Please design the piece that closes the front and right side of an electronics case 197 wide, 432 deep and 133 high (mm). Measure x from the centreline, y back from the front, z up from the bottom.

- Covers 1.52 thick lie over its top and bottom edges. M3 screws pass through it into them at z 10 and 123: x ±50 in front, y 50, 216 and 382 on the side.
- The rear piece, 2.28 thick, closes rear and left. Its M3 screws need threads behind its left side at y 14, z 66 and 118. On the right it offers threads at y 418, same heights.
- M3 screws at x ±63, z 32 hold an inner plate, up to 206 N each. That plate leaves 3.7 free inside the left side, up to y 24.
- A rack plate needs M4 threads at (x, z) (−80, 41), (−80, 112), (88, 41), (88, 112), (±77, 32).

All heads flush; joints must conduct. 600 a year.

One L-shaped piece of 5052 sheet, laser cut and bent, covers both faces with a single bend and no dedicated tool. The heads must lie flush, and that sets the thickness. A 90 degree sink from 6.72 to 3.7 mm is 1.5 mm deep, so 2.28 mm sheet keeps 0.8 mm under it.

At the left edge a 23 mm tab bends back and tucks inside the rear piece's side. It takes 2.28 of the 3.7 mm there and leaves 1.4 mm to the inner plate. A 2.4 mm slot at its lower end frees the bend from the panel.

The sheet would hold only about three turns of an M4 thread, or four and a half of an M3. The tab therefore has 4.2 mm holes for M3 clinch nuts, and the front has 5.4 mm holes for M4 ones. The tab's holes start 7 mm beyond the bend, clear of the stretched metal. Powder coat is masked where the pieces lap, so that they conduct.

The model, in build123d:

```python
"""Front wall."""

from build123d import *

W, L, H = 197, 432, 133
WALL, WALL_R = 2.28, 2.3
SHEET = 1.52
COVER_SCREW_Z, COVER_SCREW_X = 10, 50
COVER_SCREW_Y = (-166, 0, 166)  # from the middle
FRONT_TAB_Z = 39
TAB_SLIT = 2.4
TAB, TAB_SCREW_Y, TAB_SCREW_Z = 23, 14, (66, 118)
RACK_NUTS = [(x, z) for x in (-80, 88) for z in (41, 112)] + [(-77, 32), (77, 32)]
CSK_HOLE = 3.7
CSK_D = 6.72
M3_CLINCH = 4.2
M4_CLINCH = 5.4
LUG_Z = 32
FRONT_LUGS = (-63, 63)


def on_front(x, z):
    """A place on the outside of the case, with z pointing out; likewise on_side."""
    return Pos(x, 0, z) * Rot(90, 0, 0)


def on_side(side, y, z):
    return Pos(side * W / 2, y, z) * Rot(0, side * 90, 0)


def cover_screws(on_end, side):
    rows = (COVER_SCREW_Z, H - COVER_SCREW_Z)
    return [on_end(s * COVER_SCREW_X, z) for s in (-1, 1) for z in rows] + [on_side(side, L / 2 + y, z) for y in COVER_SCREW_Y for z in rows]


FRONT_SEAM = [on_side(-1, TAB_SCREW_Y, z) for z in TAB_SCREW_Z]
REAR_SEAM = [on_side(1, L - TAB_SCREW_Y, z) for z in TAB_SCREW_Z]
FRONT_LUG_SCREWS = [on_front(x, LUG_Z) for x in FRONT_LUGS]
FRONT_SINKS = cover_screws(on_front, 1) + REAR_SEAM + FRONT_LUG_SCREWS


def flange(t, r, leg, width):
    """A bend and its leg: the sheet lies on z = 0 toward -x, the leg's outside is x = 0."""
    with BuildPart() as part:
        with BuildSketch(Plane.XZ):
            with Locations((-r - t, r + t)):
                Circle(r + t)
                Circle(r, mode=Mode.SUBTRACT)
                Rectangle(r + t, r + t, align=(Align.MIN, Align.MAX), mode=Mode.INTERSECT)
            with Locations((0, r + t)):
                Rectangle(t, leg - r - t, align=(Align.MAX, Align.MIN))
        extrude(amount=width / 2, both=True)
    return part.part


def wall_blank(tab_z):
    """An end panel with one long side, and a tab that tucks inside the other wall's side."""
    high, bend = H - 2 * SHEET, WALL + WALL_R
    tab_x = -W / 2 + WALL
    with BuildPart() as wall:
        with BuildSketch(Plane.XZ):
            with Locations((tab_x + bend, SHEET)):
                Rectangle(W - WALL - 2 * bend, high, align=Align.MIN)
                Rectangle(bend - 0.3, tab_z - TAB_SLIT - SHEET, align=(Align.MAX, Align.MIN))
            with Locations((tab_x + bend - 2, tab_z - TAB_SLIT / 2)):
                SlotOverall(7, TAB_SLIT, mode=Mode.SUBTRACT)
        extrude(amount=-WALL)
        add(Pos(W / 2, 0, H / 2) * Rot(-90, 0, 0) * flange(WALL, WALL_R, L, high))
        add(Pos(tab_x, 0, (tab_z + H - SHEET) / 2) * Rot(-90, 0, 180) * flange(WALL, WALL_R, TAB, H - SHEET - tab_z))
    return wall.part


with BuildPart() as wall:
    add(wall_blank(FRONT_TAB_Z))
    with Locations(*FRONT_SINKS):
        CounterSinkHole(CSK_HOLE / 2, CSK_D / 2, WALL, 90)
    with Locations(*FRONT_SEAM):
        Hole(M3_CLINCH / 2, 5)
    with Locations(*[on_front(*p) for p in RACK_NUTS]):
        Hole(M4_CLINCH / 2, WALL)

result = wall.part
```
